A robot's table runs front to back on this bed, which also holds its belt drive. Datum: underside, on the centre line over the rear cross member; distances forward.

- Cross members at 0 and 320 mm: M6 threads 64 mm either side, a projecting 5 mm dowel in the middle.
- Two MGN15 rails, 506 mm long, M3 holes every 40 mm, 84 mm apart, centred at 140 mm, seated 20 mm up. One sets the direction.
- Motor below, shaft up, at -93 mm: pilot 38.1 mm, four M4 screws on a 47.14 mm square.
- Idler holder at 369 mm: M4 screws 18 mm either side, 7 mm further forward.
- Home switch at -41 mm, 18 mm left as seen from the front: M3 screws 19 mm apart lengthwise, a 2.5 mm lead leaving downward midway between them.
- Stop blocks' outer faces at -124 and 404 mm; M4 screws from below, 6 mm inside, 16 mm either side.
- Deck underside 32.5 mm up, needing support outside its 122 mm opening.
- Loads: table 171 N, belt 157 N, a stop 750 N acting 44 mm up.
- 200 a year.

The section is constant over 528 mm, so I extrude it in 6063-T6 and mill only what has to be true. Both rail seats, a shoulder for the master rail and the motor's pilot are cut in one set-up, which keeps rails and belt parallel.

A 5 mm floor carries motor, idler holder and switch. Two ribs, 20 mm wide, lift the rails to 20 mm. They are hollow to save weight, with 6 mm left above the cavity for the M3 threads. Thin lips at the edges rise to the deck and support it along its opening.

The cross members' dowels set the bed square before the M6 screws are tightened. The rear one has a round hole, reamed to 5.03 mm; the front one has a milled slot, 5.03 mm wide and 6 mm long, running lengthwise. Two round holes would allow only 0.03 mm of error in the 320 mm between the dowels, so the bed might not drop on. The slot allows 0.5 mm either way, more than the 0.3 mm that the M6 screws have in their 6.6 mm holes.

At a stop, 750 N acts 39 mm above the floor and puts 29 N m into its end. That is the place to test, since only 5 mm of metal holds the countersunk screws there.

The model, in CadQuery:

```python
"""Y bed. Extruded, with milled rail seats. The brief's datum is at (0, 170, 96) here; forward is -y, left is -x, and up is +z."""

import cadquery as cq

SIDES = (-1, 1)
SHEET = 1.52
THREAD = {3: (0.5, 2.5, 3.4, 6), 4: (0.7, 3.3, 4.5, 8), 5: (0.8, 4.2, 5.5, 9.5), 6: (1, 5, 6.6, 11), 8: (1.25, 6.8, 9, 14), 12: (1, 11, 12.5, 18)}
DOWEL = 5
SLIP = DOWEL + 0.03
DOWEL_SLOT = 6  # length
DECK = 130
CROSS_Y = (-150, 170)
WALL = 5
MOTOR_PCD = 47.14
MOTOR_PILOT = 38.1
MOTOR_SEAT = MOTOR_PILOT + 0.1
MOTOR_HOLES = [(a * MOTOR_PCD / 2, b * MOTOR_PCD / 2) for a in SIDES for b in SIDES]
HOLDER_SLOTS = [(7, s * 18) for s in SIDES]
SWITCH_V = -18
SWITCH_PITCH = 19
MGN15_W, MGN15_PITCH = 15, 40
Y_MID = 30
BED_Z, BED_HALF, BED_L, BED_SCREW_X, BED_LIP = 96, 74, 528, 64, 3
Y_SEAT = 116
Y_RAIL_X = 42
Y_RAIL_L = 506
Y_RIB = 20
END_SCREW_AT = (16, 6)
DRIVE_Y, DRIVE_SPAN, DRIVE_SWITCH = 263, 462, 52


def on_wall(points):
    """Points of the drive, (distance forward of the motor, x), as (x, y)."""
    return [(v, DRIVE_Y - u) for u, v in points]


def rail_holes(pitch, length):
    count = int((length - 12) // pitch) + 1
    return [pitch * (k - (count - 1) / 2) for k in range(count)]


BED_ENDS = (Y_MID - BED_L / 2, Y_MID + BED_L / 2)
Y_RAIL_SCREWS = [(s * Y_RAIL_X, Y_MID + y) for s in SIDES for y in rail_holes(MGN15_PITCH, Y_RAIL_L)]
BED_SCREWS = [(s * BED_SCREW_X, y) for s in SIDES for y in CROSS_Y]
BED_DOWELS = [(0, y) for y in CROSS_Y]
END_SCREWS = [(s * END_SCREW_AT[0], Y_MID + t * (BED_L / 2 - END_SCREW_AT[1])) for s in SIDES for t in SIDES]
HOLDER_HOLES = [(u + DRIVE_SPAN, v) for u, v in HOLDER_SLOTS]
SWITCH_HOLES = [(DRIVE_SWITCH + s * SWITCH_PITCH / 2, SWITCH_V) for s in SIDES]

# Two hollow ribs under the rails; the right one has the shoulder that the master rail lies against. The deck rests on the two lips.
top, inner, outer, datum = BED_Z + WALL, Y_RAIL_X - Y_RIB / 2, Y_RAIL_X + Y_RIB / 2, Y_RAIL_X - MGN15_W / 2
side = [
    (BED_HALF, BED_Z),
    (BED_HALF, DECK - SHEET),
    (BED_HALF - BED_LIP, DECK - SHEET),
    (BED_HALF - BED_LIP, top),
    (outer, top),
    (outer, Y_SEAT),
]
shoulder = [(datum, Y_SEAT), (datum, Y_SEAT + 1.5), (inner, Y_SEAT + 1.5), (inner, top)]
outline = side + shoulder + [(-inner, top), (-inner, Y_SEAT)] + [(-x, z) for x, z in reversed(side)]

section = cq.Workplane("XZ", origin=(0, BED_ENDS[1], 0))
hollows = (
    section.pushPoints([(s * Y_RAIL_X, BED_Z + 9) for s in SIDES])
    .rect(12, 10)
    .extrude(BED_L)
    .edges("|Y")
    .fillet(1.5)
)
part = (
    section.polyline(outline)
    .close()
    .extrude(BED_L)
    .edges("|Y")
    .filter(lambda e: abs(e.Center().z - top) < 0.01 and abs(e.Center().x) < outer + 1)
    .fillet(2)
    .edges("|Y")
    .filter(lambda e: abs(e.Center().z - top) < 0.01 and abs(e.Center().x) > BED_HALF - BED_LIP - 1)
    .fillet(1.5)
    .cut(hollows)
)

floor = cq.Workplane("XY", origin=(0, 0, top))
seats = cq.Workplane("XY", origin=(0, 0, Y_SEAT))
underside = cq.Workplane(cq.Plane(origin=(0, 0, BED_Z), xDir=(1, 0, 0), normal=(0, 0, -1)))

# The seats of motor, idler holder and home switch
part = (
    part.copyWorkplane(floor)
    .pushPoints(on_wall([(0, 0)]))
    .hole(MOTOR_SEAT, WALL)
    .copyWorkplane(floor)
    .pushPoints(on_wall(MOTOR_HOLES + HOLDER_HOLES))
    .hole(4, WALL)
    .copyWorkplane(floor)
    .pushPoints(on_wall(SWITCH_HOLES))
    .hole(3, WALL)
    .copyWorkplane(floor)
    .pushPoints(on_wall([(DRIVE_SWITCH, SWITCH_V)]))
    .hole(6, WALL)
)

part = part.copyWorkplane(seats).pushPoints(Y_RAIL_SCREWS).hole(3, 6)
part = part.copyWorkplane(floor).pushPoints(BED_SCREWS).hole(THREAD[6][2], WALL)
part = part.copyWorkplane(floor).pushPoints(BED_DOWELS[1:]).cskHole(SLIP, SLIP + 0.8, 90, WALL)
# the front dowel's slot, for error between the cross members
part = part.copyWorkplane(floor).pushPoints(BED_DOWELS[:1]).slot2D(DOWEL_SLOT, SLIP, 90).cutBlind(-WALL)
# y runs backwards on the underside
part = (
    part.copyWorkplane(underside)
    .pushPoints([(x, -y) for x, y in END_SCREWS])
    .cskHole(THREAD[4][2], 2.24 * 4, 90, WALL)
)

result = part
```
